- A camera car's left rear wheel turns in this piece, which joins the wheel's bearings to the suspension.
- The datum is the middle of the lower hinge pin, with x outboard, y to the rear and z up.
- Hinge: a 5.96 mm pin along y. The wishbone's eyes leave 24 mm between them.
- Wheel bearings: two of 12 × 24 × 6 mm, with outermost faces 30 mm apart. The outer face is centred at x = 36, z = 35 mm. The axle points 3° forward, for toe-in.
- Upper link: a ball centred at x = -4, z = 74 mm, with a 5 mm bore along y and 20 mm long.
- Room: 55 mm of radius round the axle, inside the wheel.
- Load: 200 N upward from a 3 g knock, and 110 N sideways at the ground, 85 mm under the axle. The tyre's middle is at x = 39 mm.
- Wet turf. Worn bearings must be replaceable.
- 40 a year, without moulds.

The bearings need a true seat, the hinge pin needs a true hole and the rest only needs to be stiff, so I print the carrier in PA12, and bore the seats and ream the hinge's hole to 6 mm afterwards. The barrel is 32 mm across and 30 mm long. Its seats are 0.04 mm under the bearings' size, so they hold by the press alone and a worn bearing can be tapped out. Between them the bore narrows to 21 mm, which gives both a shoulder.

The hinge lug is 23.4 mm long, so 0.3 mm is free at each side.

At worst the knock and the side force add up: (200 × 39 + 110 × 50) / 74 = 180 N in the upper link. Its arm stands in front of the ball and is 13 mm thick. Some 20 mm below the ball it is about 21 mm wide, and sees 4 MPa in bending. The ball's screw forms its own thread in a 4 mm hole.

The part in FreeCAD (millimetres):

```python
"""Left hub carrier."""

import math
import FreeCAD as App
import Part
from FreeCAD import Vector

Y = Vector(0, 1, 0)
PILOT = 0.8  # hole for a thread-forming screw in nylon, as a part of its diameter
BEARINGS = {"6800": (10, 12.9, 19, 5), "6901": (12, 15.8, 24, 6), "6803": (17, 19.9, 26, 5), "6904": (20, 25.5, 37, 9), "6905": (25, 30.3, 42, 9)}  # bore, inner ring, outside, width
BALL_ENDS = {"large": (14, 20, 5.5, 5, 7.5, 20), "small": (10, 15, 4, 4, 5.6, 12)}  # ball, ring, ring width, bore, neck, length
PLAY = 0.3  # between printed faces that move
SNUG = 0.04  # off a bored seat in nylon, into which a wheel bearing is pressed, and out of which it is tapped when worn
REAR_TOE = 3
HUB_LENGTH = 30
HUB_D = 32
HINGE_D = 6
LUG_R = 7.5
CARRIER_SPAN, CARRIER_BOSS = (-24, 24), 12
REAR_HUB, CAMBER_BALL = Vector(36, 0, 35), Vector(-4, 0, 74)  # from the middle of the lower hinge pin


def rod(a, b, d):
    """A round bar from a to b."""
    return Part.makeCylinder(d / 2, (b - a).Length, a, b - a)


def block(x, y, z):
    """A box between limits."""
    return Part.makeBox(x[1] - x[0], y[1] - y[0], z[1] - z[0], Vector(x[0], y[0], z[0]))


def belt(*circles):
    """The outline that a belt takes round circles (x, z, r), given anticlockwise."""

    def rim(circle, angle):
        x, z, r = circle
        return Vector(x + r * math.cos(angle), 0, z + r * math.sin(angle))

    following = circles[1:] + circles[:1]
    turns = []
    for a, b in zip(circles, following):
        turns.append(math.atan2(b[1] - a[1], b[0] - a[0]) - math.acos((a[2] - b[2]) / math.dist(a[:2], b[:2])))
    edges = []
    for a, b, start, end in zip(circles, following, turns[-1:] + turns[:-1], turns):
        middle = start + (end - start) % (2 * math.pi) / 2
        edges.append(Part.Arc(rim(a, start), rim(a, middle), rim(a, end)).toShape())
        edges.append(Part.LineSegment(rim(a, end), rim(b, end)).toShape())
    return Part.Face(Part.Wire(edges))


def prism(face, start, end):
    """Extrudes a face, drawn in x, z, along y."""
    return face.translated(Y * start).extrude(Y * (end - start))


def polar(r, angle):
    return r * math.cos(math.radians(angle)), r * math.sin(math.radians(angle))


def hub_barrel(at, way):
    """The housing for two wheel bearings; at lies in its outer face."""
    return rod(at - way * HUB_LENGTH, at, HUB_D)


def hub_seats(at, way):
    _, _, d, width = BEARINGS["6901"]
    return [
        rod(at - way * HUB_LENGTH, at, d - 3),
        rod(at - way * width, at + way * 3, d - SNUG),
        rod(at - way * (HUB_LENGTH - width), at - way * HUB_LENGTH, d - SNUG),
        rod(at - way * HUB_LENGTH, at - way * (HUB_LENGTH + width + 2), d + 2),
    ]


def lug_span(span, boss):
    return span[0] + boss + PLAY, span[1] - boss - PLAY


REAR_AXLE_WAY = Vector(*polar(1, -REAR_TOE), 0)

span, ball, seat = lug_span(CARRIER_SPAN, CARRIER_BOSS), CAMBER_BALL, BALL_ENDS["large"][5] / 2

part = hub_barrel(REAR_HUB, REAR_AXLE_WAY).multiFuse([
    prism(belt((0, 0, LUG_R), (24, 22, 3), (10, 22, 3)), *span),
    prism(belt((ball.x, ball.z, 6.5), (12, 44, 4), (26, 44, 4)), -seat - 13, -seat),
    block((8, 30), (-seat - 2, 0), (40, 50)),
]).removeSplitter()

bores = hub_seats(REAR_HUB, REAR_AXLE_WAY)
bores.append(rod(Y * span[0], Y * span[1], HINGE_D))
bores.append(rod(ball, ball - Y * 25, 5 * PILOT))
for bore in bores:
    part = part.cut(bore)

result = part.removeSplitter()
Part.show(result)
```
